In a joint drive for a walking exoskeleton, this shaft takes torque from a first-stage wheel and passes it to the next wheel at 5.5:1. Heights are from the gear case's mounting face. Ball bearings 5 × 13 × 4 mm sit at 4 to 8 mm and from 25 mm up. The first wheel, 6 mm wide with a 7 mm bore and a 2 mm keyway, lies at 9.5 to 15.5 mm. The wheel to be driven has 66 teeth of module 0.8, profile shift −0.3, and lies at 18.5 to 24.5 mm, 31.2 mm from the shaft's axis. Peak torque is 35 N m at the joint, 27.5 times slower, so 1.27 N m here, in both directions, at up to 1,400 rpm in grease. The maker needs 200 a year.

A ratio of 5.5 against 66 teeth means 12 teeth. So few would be undercut, and a profile shift of +0.3 just prevents it. The root circle is then only 8.1 mm, too small to bore for a 7 mm shaft, so pinion and shaft are one piece.

Peak tooth force is 1.27 N m/4.8 mm = 265 N. Over 6 mm of face that is about 265/(6 × 0.8 × 0.3) = 184 N/mm², easy for case-hardened 16MnCr5.

The blank is turned, then hobbed, hardened and ground on its seats. The 8 mm neck below the pinion is under the root circle, so the hob runs out freely, and its lower face locates the wheel. The wheel's seat is 7.02 mm for a light press, with a key for the torque. A 7 mm collar, 0.5 mm long, keeps the pinion off the upper bearing's outer ring.

The model, in FreeCAD:

```python
"""Fast shaft."""

import math
import FreeCAD as App
import Part
from FreeCAD import Vector

SECOND_PINION = (0.8, 12, 0.3)  # module, teeth, shift
BACKLASH = 0.04


def tip(gear):
    module, teeth, shift = gear
    return module * (teeth + 2 + 2 * shift)


FLOOR = 8
SPLIT = 25
K5 = 0.005
TOOTHED_SPAN = (18, 24.5)
FAST_STEPS = (4.4, [(5 + K5, FLOOR), (7.02, 15.5), (8, TOOTHED_SPAN[0]), (tip(SECOND_PINION), TOOTHED_SPAN[1]), (7, SPLIT), (5 + K5, 28.6)])
BORE = 7
KEY, KEY_Z, KEY_DEPTH = 2, 12.2, 1.2  # DIN 6885 key 2 x 2
KEY_LENGTH = 6
UP = Vector(0, 0, 1)


def turned_line(start, steps, edge=0.3):
    """Radius and z along a stepped shaft, with its outer corners broken."""
    points, sizes = [], [0] + [d for d, _ in steps] + [0]
    for k, (d, end) in enumerate(steps):
        points += [(d / 2 - edge, start), (d / 2, start + edge)] if d > sizes[k] + 2 * edge + 0.4 else [(d / 2, start)]
        points += [(d / 2, end - edge), (d / 2 - edge, end)] if d > sizes[k + 2] + 2 * edge + 0.4 else [(d / 2, end)]
        start = end
    return points


def spin(points):
    """Revolves a line of (radius, z), closed along the axis."""
    corners = [(0, points[0][1])] + points + [(0, points[-1][1])]
    corners.append(corners[0])
    profile = Part.makePolygon([Vector(r, 0, z) for r, z in corners])
    return Part.Face(profile).revolve(Vector(0, 0, 0), UP, 360)


def tooth_gaps(gear, z0, z1):
    """What the hob takes from a blank: 20 degree involutes, one tooth on +X."""
    m, z, shift = gear
    pressure = math.radians(20)
    base, root, top = m * z / 2 * math.cos(pressure), m * (z / 2 - 1.25 + shift), tip(gear) / 2 + 0.05
    at_pitch = (math.pi / 2 + 2 * shift * math.tan(pressure) - BACKLASH / m) / z

    def involute(angle):
        return math.tan(angle) - angle

    def half(r):
        return at_pitch + involute(pressure) - involute(math.acos(min(base / r, 1)))

    def polar(r, angle):
        return Vector(r * math.cos(angle), r * math.sin(angle), z0)

    def spline(points):
        curve = Part.BSplineCurve()
        curve.interpolate(points)
        return curve.toShape()

    foot = root + 0.25 * m
    radii = [foot + (top - foot) * k / 5 for k in range(6)]
    edges = []
    for k in range(z):
        middle = 2 * math.pi * k / z
        edges += [
            spline([polar(r, middle - half(r)) for r in radii]),
            Part.LineSegment(polar(top, middle - half(top)), polar(top, middle + half(top))).toShape(),
            spline([polar(r, middle + half(r)) for r in reversed(radii)]),
            Part.Arc(
                polar(foot, middle + half(foot)),
                polar(root, middle + math.pi / z),
                polar(foot, middle + 2 * math.pi / z - half(foot)),
            ).toShape(),
        ]
    teeth = Part.Face(Part.Wire(edges)).extrude(UP * (z1 - z0))
    return Part.makeCylinder(top + 1, z1 - z0, Vector(0, 0, z0)).cut(teeth)


def keyseat():
    x, r = BORE / 2 - KEY_DEPTH, KEY / 2
    low, high = KEY_Z - KEY_LENGTH / 2 + r, KEY_Z + KEY_LENGTH / 2 - r
    outline = Part.Wire([
        Part.Arc(Vector(x, -r, low), Vector(x, 0, low - r), Vector(x, r, low)).toShape(),
        Part.LineSegment(Vector(x, r, low), Vector(x, r, high)).toShape(),
        Part.Arc(Vector(x, r, high), Vector(x, 0, high + r), Vector(x, -r, high)).toShape(),
        Part.LineSegment(Vector(x, -r, high), Vector(x, -r, low)).toShape(),
    ])
    return Part.Face(outline).extrude(Vector(KEY, 0, 0))


shaft = spin(turned_line(*FAST_STEPS))
shaft = shaft.cut(tooth_gaps(SECOND_PINION, *TOOTHED_SPAN))
shaft = shaft.cut(keyseat())

result = shaft
Part.show(result)
```
